A drive wheel of a 12 t vehicle turns on a fixed axle. Its hub joins gear, bearings and rim. Places are along the axle, outward from the gear's inner face.

- Gear: 0 to 21 mm, bore 110, six M8 screws on a 138 circle, entering from the inside.
- Shaft seal 60 x 80 x 8: from 1 to 9.
- Two taper roller bearings 30208, outside diameter 80: the cups' backs face each other at 61 and 89.
- A V-ring for a 160 mm shaft: 25.5 to 33.5.
- Rim: seats at 107, bore 116, web 12 thick, six M8 screws on a 140 circle.
- The axle ends at 124, just beyond its nut. A cap with a 3 mm spigot closes the bore with four M5 screws on a 98 circle.
- Load: 23 kN at 77; torque up to 600 N m.
- The rim must come off without disturbing the bearings.
- 120 a year.

Everything here is round about one axis, so I turn the hub from C45 bar and then tap it. C45 holds threads and bearing seats well without hardening.

Both cups press into bores of 79.94 mm against a rib of 70 mm bore, from 61 to 89. The wheel load at 77 falls almost midway between them. The inner bore runs on to the gear's end and takes the seal as well.

Outside there are three steps. The gear sits on 109.95 mm against a shoulder at 21. The body is 160 mm, which suits the V-ring and leaves 6 mm of steel outside the rim's M8 threads. A nose of 115.95 mm centres the rim, which is screwed on from outside, so it comes off alone.

The nose runs on to 129. That leaves 2 mm between axle end and cap spigot. Its wall is 18 mm thick, with the M5 threads in the middle.

The model, in CadQuery:

```python
"""Wheel hub. z runs outward along the axle from the vehicle's middle; the gear's inner face lies at z = 103."""

import math
import cadquery as cq

WHEEL_OUT = 230
BAND_LIP = 2
CUP_PRESS = 0.06
PILOT_FIT = 0.05
BLOCK = (132, 124, 80)
SIDE_PLATE_T = 20
AXLE_FLANGE = (128, 12)
SEAL = (60, 80, 8)
PLATE_IN = BLOCK[0] / 2 + AXLE_FLANGE[1]
PLATE_OUT = PLATE_IN + SIDE_PLATE_T
GEAR_W = 21
GEAR_SEAT = 110
GEAR_PCD = 138
GEAR_X = PLATE_OUT + 5
CUP_X = (164, 192)
HUB_D = 160
HUB_NOSE = 116
RIM_SEAT = 210
RIM_PCD = 140
HUB_CAP_PCD = 98
PITCH = {3: 0.5, 4: 0.7, 5: 0.8, 6: 1, 8: 1.25, 10: 1.5, 12: 1.75, 16: 2, 20: 2.5}


def turned(*profile):
    """Revolves (diameter, z) points about Z."""
    return (
        cq.Workplane("XZ")
        .polyline([(d / 2, z) for d, z in profile])
        .close()
        .revolve(360, (0, 0, 0), (0, 1, 0))
    )


def tapped(m, depth):
    """A blind thread, with the tap drill's hole three pitches deeper."""
    drill = round(m - PITCH[m], 1)
    bottom = depth + 3 * PITCH[m]
    tip = bottom + drill / 2 / math.tan(math.radians(59))
    return turned((0, 0), (m, 0), (m, depth), (drill, depth), (drill, bottom), (0, tip)).val()


GEAR_SCREWS = (GEAR_PCD, 6, 0)
CAP_SCREWS = (HUB_CAP_PCD, 4, 45)
RIM_SCREWS = (RIM_PCD, 6, 30)
HUB_OUT = WHEEL_OUT + BAND_LIP

seat, shoulder, cup, nose = GEAR_SEAT - PILOT_FIT, GEAR_X + GEAR_W, SEAL[1] - CUP_PRESS, HUB_NOSE - PILOT_FIT
hub = turned(
    (cup, GEAR_X), (seat, GEAR_X), (seat, shoulder), (HUB_D, shoulder), (HUB_D, RIM_SEAT), (nose, RIM_SEAT), (nose, HUB_OUT),
    (cup, HUB_OUT), (cup, CUP_X[1]), (70, CUP_X[1]), (70, CUP_X[0]), (cup, CUP_X[0]),
)
hub = hub.faces("<Z").edges().chamfer(1)
hub = hub.faces(">Z").edges().chamfer(1)
hub = hub.edges("%CIRCLE").edges(cq.selectors.RadiusNthSelector(-1)).edges(">Z").chamfer(1.5)

for m, depth, (pcd, count, start), z, way in (
    (8, 16, GEAR_SCREWS, shoulder, 1),
    (8, 16, RIM_SCREWS, RIM_SEAT, -1),
    (5, 10, CAP_SCREWS, HUB_OUT, -1),
):
    hole = tapped(m, depth)
    holes = (
        cq.Workplane(cq.Plane((0, 0, z), (1, 0, 0), (0, 0, way)))
        .polarArray(pcd / 2, start, 360, count)
        .eachpoint(lambda loc: hole.moved(loc), True)
    )
    hub = hub.cut(holes)

result = hub
```
